Four soft mounts keep rotor shake out of a quadcopter's camera. Each sits in an 18 mm hole in a 3 mm plate and rides on an 8 mm rod through the hole's centre. Take the plate's outer face as zero.

On that side a tube on the rod, 10 mm outside and 8.2 mm bore, ends 1.1 mm from the plate. It must hold the plate in place along the rod without rattle. Behind the plate there are 10 mm free. A second plate, joined to this one, faces the other way on the same rods, with the same mounts and tubes.

Each mount carries 0.35 kg on average, and the rear two 0.4 kg. The rotors shake at 98 Hz in hover, and the loaded mount should ring below a third of that. A hard landing puts up to 52 N on each; it may then bottom out, but must stay in its hole. It works outdoors, from frost to summer sun. We need 2,000 a year.

Ringing below 33 Hz means a sag of at least 0.23 mm under 3.4 N. A solid rubber ring only 5 mm thick is stiff, so I open it up. Eight 3.2 mm holes on a 6.5 mm radius leave webs about 1.8 mm thick between them, and these are the spring. In silicone of 30 Shore A I expect 0.3 mm of sag and about 29 Hz; a test must confirm it. Silicone also stays soft in frost.

The bore is 8 mm and the body fills the 18 mm hole. Outside, a flange of 21 × 1.5 mm rests on the plate. The tube's end is narrower than the hole, so it doesn't pinch the flange: it pushes the grommet's core in by 0.4 mm, and the webs, sheared that far, press the flange on the plate. The mount at the other plate presses back, which takes up the play along the rod.

Behind the plate a tapered bead, 19.2 mm across, snaps through the hole and holds the grommet. It stands out only 0.6 mm, so it also strips from a simple press mould.

The model, in CadQuery:

```python
"""Damper grommet. The plate's outer face lies on z = 0, with the tube's side up; the webs between the cells are the spring."""

import cadquery as cq

THICK = 3
EDGE = 0.3  # straight rim of the bead, before its taper
ROD_D = 8
DAMPER_D, DAMPER_FLANGE, DAMPER_BEAD = 18, (21, 1.5), (19.2, 1.2)
DAMPER_CELLS, DAMPER_CELL, DAMPER_CELL_R = 8, 3.2, 6.5


def half_section(*points):
    """Radius and height of each corner of a round piece."""
    return cq.Workplane("XZ").polyline(points).close()


bore, body, (flange, lip), (bead, nose) = ROD_D / 2, DAMPER_D / 2, DAMPER_FLANGE, DAMPER_BEAD
damper = (
    half_section((bore, lip), (flange / 2, lip), (flange / 2, 0), (body, 0), (body, -THICK), (bead / 2, -THICK), (bead / 2, -THICK - EDGE),
                 (body, -THICK - nose), (bore, -THICK - nose))
    .revolve(360, (0, 0, 0), (0, 1, 0))
    .faces(">Z").workplane(origin=(0, 0, 0))
    .polarArray(DAMPER_CELL_R, 0, 360, DAMPER_CELLS)
    .hole(DAMPER_CELL)
)

result = damper
```
